Three battery packs stand upright side by side on the steel deck of a rental truck. Each weighs 11 kg and measures 201 mm along the truck, 75 across and 545 high, with 3 mm chamfers round its foot; the row is 226 mm across. Two M8 tie rods rise from threads in the deck, 120.5 mm either side of the row's middle, inside 15 mm rubber sleeves, and a clamp presses down on top. What is wanted is the piece under the packs that keeps their feet from sliding along the truck, even at 1 g when it is carried on a lorry. Packs are lifted out for exchange. 300 a year.

The sleeved rods already stop the row from moving across the truck, so I only need to hold it lengthwise. A shallow channel does that: 3 mm DC01, laser-cut, with two lips folded up 28 mm high. It is open at both ends, so there are no corners to weld and dirt can be wiped out.

Inside it is 202 wide, half a millimetre of play either side of the packs. The folds' inside radius is 3 mm, the same as the packs' chamfers, so they sit flat on the floor and not on the bends.

At 1 g the row pushes with 324 N. If one lip took all of it at its top edge, it would see 23 MPa. The tray is 265 long, to reach past the rods, and has two 9 mm holes for them. The clamped packs hold it down, so it needs no screws of its own. Zinc plating stands the scraping better than paint.

CAD program (build123d, mm):

```python
"""Battery tray."""

from build123d import *

SIDES = (-1, 1)  # right, left
UP = (0, 0, 1)
FORE = (1, 0, 0)
LEFT = (0, 1, 0)
CLEAR = {3: 3.4, 4: 4.5, 5: 5.5, 6: 6.6, 8: 9, 10: 11, 12: 13.5}  # ISO 273, medium
PACK = (201, 75, 545)
TIE_Y = 120.5
BRACKET_T = 3


def side(y):
    """Seen from the right: the sketch's axes are x and z, and it extrudes toward -y."""
    return Plane.XZ.offset(-y)


def seat(x, y, z, way=UP):
    """A place whose z axis points the given way."""
    return Plane((x, y, z), x_dir=LEFT if abs(way[0]) == 1 else FORE if way[0] == 0 else None, z_dir=way).location


def grid_of(x, y, z, way=UP):
    return [seat(i * x / 2, j * y / 2, z, way) for i in (SIDES if x else (0,)) for j in (SIDES if y else (0,))]


def outline(plane, points):
    """A closed sketch; a corner's third number is its radius."""
    with BuildSketch(plane) as sketch:
        with BuildLine():
            Polyline(*[p[:2] for p in points], close=True)
        make_face()
        for p in points:
            if len(p) > 2 and p[2]:
                fillet(sketch.vertices().sort_by_distance((p[0], p[1], 0))[0], p[2])
    return sketch.sketch


def folded(plane, points, thickness, bends):
    """The section of a folded sheet: the metal lies left of the line through the points. One radius, or one for each bend."""
    ways = [(Vector(b) - Vector(a)).normalized() for a, b in zip(points, points[1:])]
    near, far = [], []
    for p, a, b, radius in zip(points, [ways[0], *ways], [*ways, ways[-1]], (0, *bends, 0) if isinstance(bends, tuple) else [bends] * len(points)):
        turn = a.cross(b).Z
        radii = (0, 0) if abs(turn) < 1e-6 else (radius + thickness, radius) if turn > 0 else (radius, radius + thickness)
        mitre = Vector(p) + Vector(-a.Y - b.Y, a.X + b.X) * (thickness / (1 + a.dot(b)))
        near.append((*p, radii[0]))
        far.append((mitre.X, mitre.Y, radii[1]))
    return outline(plane, near + far[::-1])


def drill(seats, d, depth):
    """Holes that go in at the seats."""
    with Locations(seats):
        Cylinder(d / 2, depth, align=(Align.CENTER, Align.CENTER, Align.MAX), mode=Mode.SUBTRACT)


half = PACK[0] / 2 + 0.5 + BRACKET_T
with BuildPart() as tray:
    extrude(folded(side(0), [(-half, 28), (-half, 0), (half, 0), (half, 28)], BRACKET_T, BRACKET_T), TIE_Y + 12, both=True)
    drill(grid_of(0, 2 * TIE_Y, BRACKET_T), CLEAR[8], BRACKET_T)

result = tray.part
```
